A status lamp sits inside a robot, on the underside of a circuit board, and has to show on the outside of the floor below. From the floor's outer face, the floor is 2 mm thick with a 2.8 mm hole, and the board's underside is 17.5 mm up, with the lamp straight above the hole and no more than 1.2 mm tall. An upright pipe, 8.4 mm thick at its foot, stands on the inside of the floor with its middle 6.3 mm from the hole's. The outside of the floor is a suction chamber at 8 kPa below the inside, with water mist in it. Nothing may leak through the hole or be drawn out of it.

The light must cross about 16 mm and the hole must stay tight, so one rod of clear polycarbonate does both. It has no tint, because a dark grey one would swallow the light: a tint that passes half of it through 2 mm passes 0.4% through 16 mm. The rod is 2.7 mm thick in the hole and flush with the outer face. Above the floor it steps out to 4 mm. The suction pulls this shoulder onto the floor, and glue there closes the gap.

From the shoulder the rod tapers to 3.6 mm, which lets it leave the mould. It ends 1.6 mm below the board, clear of the lamp but close enough to catch its light. The mould parts at the shoulder, and the gate sits there too, away from both ends that the light passes through. The upright pipe leaves the shoulder only 0.1 mm, so the rod is glued in with the gate's stub turned away from that pipe.

CAD program (CadQuery, mm):

```python
"""Light pipe, of clear polycarbonate without tint. The floor's outer face lies at z = 10.5, and z points up to the board."""

import cadquery as cq

WALL = 2
FLOOR_Z = 10.5
DECK_Z = FLOOR_Z + WALL
LAMP_D = 2.8
MAIN_Z = 28


def turned(*points):
    """Revolves an outline of (radius, z) about z."""
    return cq.Workplane("XZ").polyline(points).close().revolve(360, (0, 0, 0), (0, 1, 0))


r = LAMP_D / 2 - 0.05
pipe = turned((0, FLOOR_Z), (r - 0.2, FLOOR_Z), (r, FLOOR_Z + 0.2), (r, DECK_Z), (2, DECK_Z), (1.8, MAIN_Z - 1.6), (0, MAIN_Z - 1.6))

result = pipe
```
